Clamps a recessed latch body into a boat hatch from below, by hand or spanner. Depths are from the front face of the body's flange.

- Body: PA6-GF30, which swells when damp. Its thread is 62.5 mm outside, 2.5 mm pitch, with 60° grooves 1.25 mm deep and 0.6 mm wide at the root. Two flats, 59 mm apart, interrupt it.
- The thread starts at 7.8 mm and takes one turn to run all the way round. It ends at 35.5 mm, the last 2 mm tapered.
- The panel's back face lies anywhere from 8.9 to 24.8 mm deep.
- The panel's hole is 63.5 mm in diameter.
- Clamping force about 1.2 kN.
- Up to 85 mm across.
- Yearly need: 20,000. The moulding tools have no unscrewing cores.

The nut is moulded in the body's own PA6-GF30, so both threads swell alike. With no unscrewing core available, the thread is cut on a lathe after moulding.

A 78 mm collar, 3.2 mm thick, bears on the panel with 6.45 mm of flat land round the hole. Behind it is a hexagon, 69 mm across flats, for a spanner. Its corners would be thick lumps, so they are cored from behind to 1.6 mm walls.

Height is set by the thickest panel. At 10.5 mm tall, the nut ends at 35.3 mm deep, just within the body. The first 3 mm is a plain recess, which clears the unthreaded neck on the thinnest panel. That leaves 7.5 mm, or three turns, of thread. It overlaps the body's by about 1 mm, with 0.15 mm of radial play at the root. On the thickest panel the last 1.8 mm runs over the body's taper, so only 5.7 mm, or 2.3 turns, engages fully. That is still enough: 1.2 kN puts less than 4 MPa on the flanks, with the body's two flats allowed for.

The model, in CadQuery:

```python
"""Ring nut. Z = 0 is the collar's face on the panel, and Z runs deeper, away from it. NUT_Z is that face's depth with no panel."""

import cadquery as cq
from math import ceil, cos, radians, sin, tan

DRAFT, FINE_DRAFT = 1, 0.6
FLANGE_T = 3.5
BODY_D = 62.5
PITCH = 2.5
THREAD_H = 1.25
THREAD_FLAT = 0.6
THREAD_Z = 7.8
GASKET_T = 2.5
GASKET_SQUEEZE = 0.3
COLLAR_D, COLLAR_T, NUT_AF, NUT_T, NUT_CORNER, NUT_TURN = 78, 3.2, 69, 10.5, 10, -11
NUT_PLAY, NUT_WALL, NUT_RECESS = 0.15, 1.6, 3  # the recess clears the body's plain neck
NUT_ROOT_R = BODY_D / 2 + NUT_PLAY  # a thread of full depth, cut where a moulder would unscrew a core
NUT_CREST_R = NUT_ROOT_R - THREAD_H
NUT_Z = FLANGE_T + GASKET_T - GASKET_SQUEEZE
NUT_THREAD_Z = THREAD_Z - NUT_Z + (NUT_TURN / 360 - 1 / 2) * PITCH
EDGE = 0.5


def thread_groove(root_r, open_r):
    """One turn of a right-handed 60 degree groove that starts on -X at Z = 0."""
    open_w = THREAD_FLAT + 2 * abs(open_r - root_r) * tan(radians(30))
    turn = (
        cq.Workplane("XZ")
        .polyline([(root_r, -THREAD_FLAT / 2), (open_r, -open_w / 2), (open_r, open_w / 2), (root_r, THREAD_FLAT / 2)])
        .close()
        .sweep(cq.Wire.makeHelix(PITCH, PITCH, root_r), isFrenet=True)
    )
    return turn.rotate((0, 0, 0), (0, 0, 1), 180)


threaded = True

mouth_r, groove = NUT_ROOT_R + NUT_PLAY, thread_groove(NUT_ROOT_R, NUT_CREST_R - 0.1)

corner_r = (NUT_AF / 2 - NUT_CORNER) / cos(radians(30))
hexagon = (
    cq.Workplane("XY", origin=(0, 0, COLLAR_T))
    .polyline([(corner_r * cos(radians(a)), corner_r * sin(radians(a))) for a in range(0, 360, 60)])
    .close()
    .offset2D(NUT_CORNER)
    .extrude(NUT_T - COLLAR_T, taper=DRAFT)
    .faces(">Z")
    .edges()
    .fillet(2 * EDGE)
)
nut = (
    cq.Workplane("XY")
    .circle(COLLAR_D / 2)
    .extrude(COLLAR_T)
    .edges("%CIRCLE")
    .fillet(EDGE)
    .union(hexagon)
)

# the thick corners are cored from behind
core_r = NUT_AF / 2 - NUT_WALL
side_x, side_y = core_r * cos(radians(30)), core_r * sin(radians(30))
outline = (
    cq.Sketch()
    .polygon([(0, 0), (-side_x, side_y), (-core_r / cos(radians(30)), 0), (-side_x, -side_y), (0, 0)])
    .vertices("<X")
    .fillet(NUT_CORNER - NUT_WALL)
    .reset()
    .circle(NUT_ROOT_R + NUT_WALL, mode="s")
    .reset()
    .vertices(">X")
    .fillet(0.7)
    .reset()
)
core = (
    cq.Workplane(cq.Plane(origin=(0, 0, NUT_T), xDir=(1, 0, 0), normal=(0, 0, -1)))
    .placeSketch(outline)
    .extrude(NUT_T - COLLAR_T, taper=DRAFT)
)
for k in range(6):
    nut = nut.cut(core.rotate((0, 0, 0), (0, 0, 1), 60 * k))

bore = (
    cq.Workplane("XZ")
    .polyline([(0, 0), (mouth_r + EDGE, 0), (mouth_r, NUT_RECESS), (NUT_CREST_R + NUT_T * tan(radians(FINE_DRAFT)), NUT_RECESS),
               (NUT_CREST_R, NUT_T), (0, NUT_T)])
    .close()
    .revolve(360, (0, 0, 0), (0, 1, 0))
)
nut = nut.cut(bore)
for k in range(ceil(NUT_T / PITCH) if threaded else 0):
    nut = nut.cut(groove.translate((0, 0, NUT_THREAD_Z + k * PITCH)))

result = nut
```
